The driven wheels of a robot sweeper steer by swivelling endlessly, at up to 130 rpm, under this housing. Datum: the swivel axis at floor level. Above, the gearbox gives a greased bore of 5.6 mm, tapering to 5.44, from height 21 to 28.5, with a flat face round its mouth, 6.2 mm across inside and 8.4 mm outside. A 3 mm drive shaft comes down the middle and carries a bevel wheel 14.4 mm across, its hub's top at 16.5. A 2 mm axle crosses at height 8 with both wheels already pressed on; their inner faces are 9.3 mm either side of the axis. A bevel pinion on the axle reaches out to 7.7 mm. A separate cap closes the housing from below with two 2 x 6 mm tapping screws. All this turns inside a 34 mm opening. A hand on the robot's nose sends 50 N down through it, 25 N to each wheel. We build 200,000 a year.

The axle arrives with its wheels on, so it cannot be threaded through holes. The housing therefore ends at the axle's centre line and carries only the upper half of each bearing. That is the half that takes the load; the cap just keeps the axle from dropping out. At 25 N on a 2 mm axle in a 1.2 mm wall, the pressure is about 10 MPa, which acetal bears, and acetal also runs well on steel.

A hollow journal, 5.4 mm across at its root, turns in the gearbox and lets the drive shaft through a 3.15 mm bore. Its draft matches the gearbox bore, so the play stays 0.1 mm a side. A 7.8 mm shoulder takes the nose load at about 3 MPa.

The room inside is 15.8 x 16.2 mm, which clears the bevel wheel. The screw bosses sit fore and aft at 10.6 mm, away from the wheels, and reach 12.9 mm from the axis.

The part in build123d (millimetres):

```python
"""Turret."""

import math
from build123d import *

WALL = 1.2
DRAFT = 1.0
FINE_DRAFT = 0.6  # the journal
LEAD = 0.3  # lead-in chamfers
SHAFT_D = 2
RUN_PLAY = 0.15
RUN_D = SHAFT_D + RUN_PLAY
BOSS_D = 4
PILOT_D = 1.6
PILOT_DEPTH = 8
RIM_ROUND = 0.8
END_PLAY = 0.2
TYRE_D = 16
AXLE_Z = TYRE_D / 2
AXLE_L = 27
TURRET_L, TURRET_W, TURRET_CORNER, TURRET_ROOF_Z, TURRET_SCREW_Y = 15.8, 16.2, 2.8, 16.7, 10.6
SHOULDER_D, SHOULDER_Z, JOURNAL_D, JOURNAL_Z = 7.8, 21, 5.4, 28.5
TURRET_SHAFT_D = 3


def lean(height, angle=FINE_DRAFT):
    return abs(height) * math.tan(math.radians(angle))


TURRET_SCREWS = [(0, -TURRET_SCREW_Y), (0, TURRET_SCREW_Y)]


def prism(sketch, z0, z1, taper=0, mode=Mode.ADD):
    """Extrudes a sketch from z0 to z1, up or down, its sides leaning in by the taper."""
    solids = [Solid.extrude(Pos(0, 0, z0) * face, (0, 0, z1 - z0)) for face in sketch.faces()]
    if taper:
        neutral = Plane((0, 0, z0), z_dir=(0, 0, z1 - z0))
        solids = [s.draft([f for f in s.faces() if abs(f.normal_at().Z) < 0.5], neutral, taper) for s in solids]
    add(solids, mode=mode)


def turned(points, places=((0, 0),), mode=Mode.ADD):
    """Revolves a section of (radius, z) about an upright axis at each place."""
    solid = Solid.revolve(Face(Wire.make_polygon([(r, 0, z) for r, z in points])), 360, Axis.Z)
    add([Pos(*at) * solid for at in places], mode=mode)


def post(places, d, tip, root, taper=FINE_DRAFT, mode=Mode.ADD):
    """A round boss, or a core, that is d across at its tip and widens toward its root."""
    turned([(0, tip), (d / 2, tip), (d / 2 + lean(root - tip, taper), root), (0, root)], places, mode)


def bore(places, d, mouth, end, taper=0, lead=LEAD):
    """A hole with a lead-in at its mouth."""
    inward = math.copysign(lead, end - mouth)
    turned([(0, mouth), (d / 2 + lead, mouth), (d / 2, mouth + inward), (d / 2 - lean(end - mouth, taper), end), (0, end)], places, Mode.SUBTRACT)


def rounded(length, width, corner=0, at=(0, 0), grow=0, angle=0):
    with BuildSketch() as outline:
        with Locations(at):
            if corner:
                RectangleRounded(length + 2 * grow, width + 2 * grow, corner + grow, rotation=angle)
            else:
                Rectangle(length + 2 * grow, width + 2 * grow, rotation=angle)
    return outline.sketch


def turret_outline():
    with BuildSketch() as outline:
        add(rounded(TURRET_L, TURRET_W, TURRET_CORNER, grow=WALL))
        SlotCenterToCenter(2 * TURRET_SCREW_Y, BOSS_D + 0.6, rotation=90)
    return outline.sketch


def axle_bore():
    with BuildPart() as hole:
        with Locations((0, 0, AXLE_Z)):
            Cylinder(RUN_D / 2, AXLE_L, rotation=(0, 90, 0))
    return hole.part


with BuildPart() as turret:
    prism(rounded(TURRET_L, TURRET_W, TURRET_CORNER, grow=WALL), AXLE_Z, TURRET_ROOF_Z + WALL, DRAFT)
    fillet(turret.faces().sort_by(Axis.Z)[-1].edges(), RIM_ROUND)
    prism(turret_outline(), AXLE_Z, AXLE_Z + PILOT_DEPTH - 0.5, DRAFT)
    prism(rounded(TURRET_L, TURRET_W, TURRET_CORNER), AXLE_Z, TURRET_ROOF_Z, DRAFT, Mode.SUBTRACT)
    post([(0, 0)], SHOULDER_D, SHOULDER_Z, TURRET_ROOF_Z, DRAFT)  # carries the robot's nose
    top, tip = JOURNAL_Z - END_PLAY, JOURNAL_D / 2 - lean(JOURNAL_Z - SHOULDER_Z)
    turned([(0, SHOULDER_Z), (JOURNAL_D / 2, SHOULDER_Z), (tip, top - LEAD), (tip - LEAD, top), (0, top)])
    bore([(0, 0)], TURRET_SHAFT_D + RUN_PLAY, TURRET_ROOF_Z, top)
    bore(TURRET_SCREWS, PILOT_D, AXLE_Z, AXLE_Z + PILOT_DEPTH - 2)
    add(axle_bore(), mode=Mode.SUBTRACT)

result = turret.part
```
